This cap ends a soft actuator in a pipe crawler and joins it to the next module by magnet. Datum: the centre of the outer face, with the axis pointing into the cap.

- Magnet: a disc of 5 × 1 mm, flush with the outer face. Pulling modules apart loads it with about 2.5 N.
- Actuator: a soft roll 6.08 mm across, square to the axis, bonded in with silicone adhesive.
- Contact: 5 mm across and 0.15 mm thick, on the roll's end face, at up to 1,200 V. The magnet must be insulated from it.
- Lead: 0.1 mm wire. It lies a third of a turn in adhesive beside the contact, then leaves sideways.

The smallest pipe is 8.9 mm, and leads pass outside the cap, so stay below 8 mm across and 4 mm long. Quantity: 80 a year.

Two pockets back to back, with a web between them, do the whole job. At 80 a year I print the cap in clear resin, magnet pocket upward.

The magnet pocket is 5.2 mm across and 1 mm deep, which leaves 0.1 mm of glue all round. Over the disc's 19.6 mm² face, 2.5 N is only 0.13 MPa.

From the other end, a 6.1 mm socket takes in 0.5 mm of the roll, down to a shoulder; its last 0.2 mm, past the lead-in, pilots the roll. Below that, a well of 5.3 × 0.6 mm holds contact, lead and adhesive, so the roll seats on the shoulder and not on the contact. The web left between well and magnet is 1.2 mm thick, or 1 kV per millimetre.

Six 0.5 mm holes lead out of the well: one for the wire, the rest for spare adhesive. Both mouths have 0.3 mm lead-ins. The cap is 7.3 mm across and 3.3 mm long, and its outer edge is rounded to 0.4 mm.

CAD program (build123d, mm):

```python
"""Body cap."""

from build123d import *

ROLL_SEAT = 0.5  # of a body roll in each cap
MAGNET_T = 1
POCKET_D = 5.2  # for a 5 x 1 disc magnet, with 0.1 of glue all round
LEAD_IN = 0.3
BODY_CAP_D, BODY_CAP_L, CAP_EDGE_R = 7.3, 3.3, 0.4
SOCKET_D = 6.1  # pilots the roll, which stops on the shoulder round the well
WELL_D, WELL_L = 5.3, 0.6  # holds the contact, a third of a turn of its lead and the adhesive
SHOULDER_Z = BODY_CAP_L - ROLL_SEAT
WELL_FLOOR = SHOULDER_Z - WELL_L
LEAD_HOLES, LEAD_HOLE_D = 6, 0.5
LEAD_HOLE_Z = WELL_FLOOR + WELL_L / 2
ON_BASE = (Align.CENTER, Align.CENTER, Align.MIN)

with BuildPart() as cap:
    with BuildSketch():
        Circle(BODY_CAP_D / 2)
    extrude(amount=BODY_CAP_L)
    fillet(cap.faces().sort_by(Axis.Z)[0].edges(), CAP_EDGE_R)
    # Magnet pocket, roll socket and well; the web between them insulates the magnet
    with Locations(Plane.YX):
        Hole(POCKET_D / 2, MAGNET_T)
    with Locations((0, 0, BODY_CAP_L)):
        CounterBoreHole(WELL_D / 2, SOCKET_D / 2, ROLL_SEAT, ROLL_SEAT + WELL_L)
    ends = cap.faces().sort_by(Axis.Z)
    chamfer([edge for face in (ends[0], ends[-1]) for edge in face.inner_wires().edges()], LEAD_IN)
    # Holes for the lead and for spare adhesive
    with Locations((0, 0, LEAD_HOLE_Z)), PolarLocations(0, LEAD_HOLES, start_angle=180 / LEAD_HOLES):
        Cylinder(LEAD_HOLE_D / 2, BODY_CAP_D, rotation=(0, 90, 0), align=ON_BASE, mode=Mode.SUBTRACT)

result = cap.part
```
